- Raises and lowers a mower's cutting unit, about 8 N, when the owner turns a screw. Datum: the top of the cup that holds the blade motor.
- The cup is 66 mm across, with two ears centred 36.5 mm from the axis, each bored for a 2.9 mm screw. A quarter turn from the ears, its rim has a notch for the motor's lead, 10 mm wide and 26 mm deep.
- Screw: acetal, six-start, left-handed, 45 mm lead, 33 mm root, 38 mm crest, flanks leaning 30°. One groove is 6° wider on each side, so that the scale can't be assembled wrongly. At the top setting its middle crosses the datum 30° from the cup's notch, anticlockwise as seen from above.
- At the top setting the underside of the screw's flange is 10.6 mm above the datum. In assembly the nut must push on that flange to seat the screw.
- All slides in a drum of 66.5 mm bore, with slots 7.6 mm wide and 80.8 mm across.
- Clean and dry inside; 20,000 a year.

PA6 slides well on an acetal screw, and the thread has to be moulded at this volume. A full six-start nut would be hard to get out of a mould. Three short lugs, one in every second groove, carry 8 N with ease, and being only 3 mm high they let the two mould halves meet in the bore above and below each one.

One lug is wider, and enters only the wide groove. Each flank has 0.25 mm of play, and the lugs stay 0.3 mm off the root, so the nut doesn't bind if the cup leans a little.

The plate is 3 mm thick and follows the cup and its ears, slightly smaller, to clear the drum. A collar round the bore rises to 10.3 mm. It stops 0.3 mm short of the screw's flange at the top setting, and is what pushes the screw home.

With its ears and screw holes alone, the nut also fits the cup when turned by half a turn, and the scale is then wrong by half the lead, 22.5 mm. So the plate has a tab on its underside that enters the cup's notch: 9 mm wide, 2 mm deep and from 30 to 32 mm from the axis. Turned the wrong way, the tab lands on the cup's rim and the plate can't seat. Below the tab, 24 mm of the notch's depth is left for the motor's lead.

The part in FreeCAD (millimetres):

```python
"""Height nut. z is measured up from the blades, so the datum, the cup's top, is at z = CUP_TOP; x points from the axis to the cup's notch."""

import math
import FreeCAD as App
import Part
from FreeCAD import Vector

SIDES = (-1, 1)
CUT_HIGH = 60
CUP_R = 33
CUP_TOP = 122
EAR_R = 36.5
LEAD, STARTS, THREAD_ROOT, THREAD_CREST, THREAD_Z = 45, 6, 16.5, 19, (139, 195)  # THREAD_Z above the lawn
MASTER, SCREW_FLANGE = 6, 2.4  # one groove and one lug are wider by MASTER degrees on each side


def tan(degrees):
    return math.tan(math.radians(degrees))


def polar(r, degrees, z=CUP_TOP):
    return Vector(r * math.cos(math.radians(degrees)), r * math.sin(math.radians(degrees)), z)


def oblong(x0, x1, y0, y1, z, inset=0):
    x0, x1, y0, y1 = x0 + inset, x1 - inset, y0 + inset, y1 - inset
    return Part.makePolygon([Vector(x0, y0, z), Vector(x1, y0, z), Vector(x1, y1, z), Vector(x0, y1, z), Vector(x0, y0, z)])


def rounded(size, r, z, inset=0):
    """A centred oblong with round corners, moved inward by inset."""
    x, y = size[0] / 2 - r, size[1] / 2 - r
    corners = [(x, y, 0), (-x, y, 90), (-x, -y, 180), (x, -y, 270)]
    arcs = [Part.makeCircle(r - inset, Vector(cx, cy, z), Vector(0, 0, 1), a, a + 90) for cx, cy, a in corners]
    edges = []
    for arc, after in zip(arcs, arcs[1:] + arcs[:1]):
        edges += [arc, Part.makeLine(arc.Vertexes[-1].Point, after.Vertexes[0].Point)]
    return Part.Wire(edges)


def peg(at, d, z0, z1, draft=1.0):
    """A round boss or core pin, d across at z0."""
    base, height = Vector(at[0], at[1], z0), z1 - z0
    if not draft:
        return Part.makeCylinder(d / 2, height, base)
    return Part.makeCone(d / 2, d / 2 - height * tan(draft), height, base)


def cup_ears():
    return [(0, side * EAR_R) for side in SIDES]


def thread_flank(r, play):
    """Half the angle that one rib of the height screw takes up at radius r; the flanks lean by 30 degrees."""
    return (LEAD / STARTS / 4 + ((THREAD_ROOT + THREAD_CREST) / 2 - r) * tan(30) + play) * 360 / LEAD


def twisted(edges, z0, z1):
    """A section drawn from z0 to z1 along the screw's left-handed helix."""
    helix = Part.makeHelix(LEAD, z1 - z0, THREAD_CREST, 0, True)
    helix.translate(Vector(0, 0, z0))
    return helix.makePipeShell([Part.Wire(edges)], True, True)


def arc_about(r, start, end):
    return Part.Arc(polar(r, start), polar(r, (start + end) / 2), polar(r, end)).toShape()


def flank(r0, r1, middle, way, play=0.0):
    return Part.Arc(*(polar(r, middle + way * thread_flank(r, play)) for r in (r0, (r0 + r1) / 2, r1))).toShape()


def groove(k):
    """The angles from which the two flanks of the screw's groove k are laid off; groove 0 is the master."""
    wider = 0 if k % STARTS else MASTER
    return k * 360 / STARTS - wider, (k + 1) * 360 / STARTS + wider


def nut_lugs():
    """Three lugs, in every second groove of the screw; the wide one enters the master groove only."""
    tip, back, play, lugs = THREAD_ROOT + 0.3, THREAD_CREST + 0.7, 0.25, []
    for a, b in map(groove, range(0, STARTS, 2)):
        edges = [
            flank(tip, back, a, 1, play),
            arc_about(back, a + thread_flank(back, play), b - thread_flank(back, play)),
            flank(back, tip, b, -1, play),
            arc_about(tip, b - thread_flank(tip, play), a + thread_flank(tip, play)),
        ]
        lugs.append(twisted(edges, CUP_TOP, CUP_TOP + 3))
    return lugs


top = THREAD_Z[1] - SCREW_FLANGE - CUT_HIGH - 0.3

nut = peg((0, 0), 2 * CUP_R - 0.6, CUP_TOP, CUP_TOP + 3, 2)
ear_size = (7, 2 * EAR_R + 7)
ears = Part.makeLoft([rounded(ear_size, 3.4, CUP_TOP), rounded(ear_size, 3.4, CUP_TOP + 3, 3 * tan(1))], True, True)
collar = peg((0, 0), 2 * THREAD_CREST + 5.4, CUP_TOP + 1, top)
nut = nut.fuse([ears, collar]).removeSplitter()

nut = nut.cut(peg((0, 0), 2 * THREAD_CREST + 0.5, CUP_TOP, CUP_TOP + 3, 0))
nut = nut.cut(peg((0, 0), 2 * THREAD_CREST + 0.5, CUP_TOP + 3, top + 1, -1))
for p in cup_ears():
    nut = nut.cut(peg(p, 3.3, CUP_TOP, CUP_TOP + 3, -1))

nut = nut.fuse(nut_lugs()).removeSplitter()

# tab in the cup's notch, so that the nut fits one way only
tab = Part.makeLoft([oblong(30, 32, -4.5, 4.5, CUP_TOP - 2, 3 * tan(1)), oblong(30, 32, -4.5, 4.5, CUP_TOP + 1)], True, True)
nut = nut.fuse(tab).removeSplitter()

result = nut
Part.show(result)
```
